Under the rear edge of a display cabinet's bottom board, a rail has to stiffen the board and give the foot of the back panel something to be screwed to. Take the middle of the rail's foot, at the back panel's front face, as datum: the board's underside is 103 mm up, the cabinet's sides stand 332 mm to left and right, and the floor is 3 mm below. Three 3 × 25 mm screws come through the 9 mm back, 40 mm up, at the centre and 200 mm to each side. The board carries 15 kg, of which about 75 N falls on its rear edge. Nothing limits the rail toward the front, it is out of sight, and 400 are made a year.

A plain bar of pine does this job: 663.6 × 103 × 40 mm, sawn to length from planed stock and painted with the case. It stops 0.2 mm short of each side, so it slides in after the case is glued up.

Standing on edge, it has I = 40 × 103³ / 12 = 3.6 million mm⁴, and 75 N spread over its length bends it by about 0.01 mm. Its 40 mm thickness also gives a broad glue face under the board.

The three pilot holes for the back's screws are 2 mm wide and 17 mm deep: the 16 mm that a screw reaches past the back, plus 1 mm. They are drilled in a jig, so that they meet the holes in the panel.

CAD program (CadQuery, mm):

```python
"""Base rail."""

import cadquery as cq

WIDTH = 700
GLIDE = 3
BOARD, BACK_T = 18, 9
FIT = 0.2
SILL = 124
FRAME_T = 40
INSIDE = WIDTH - 2 * BOARD
BOTTOM_Z = SILL - BOARD
BACK_SCREW = (3, 25)
PILOT = {3: 2, 3.5: 2.5}
FRONT_HOLES = (-200, 0, 200)
PLINTH_HOLE = 40

result = (
    cq.Workplane("XZ")
    .box(INSIDE - 2 * FIT, BOTTOM_Z - GLIDE, FRAME_T, centered=(True, False, False))
    .pushPoints([(x, PLINTH_HOLE) for x in FRONT_HOLES])
    .circle(PILOT[BACK_SCREW[0]] / 2)
    .cutBlind(BACK_SCREW[1] - BACK_T + 1)
)
```
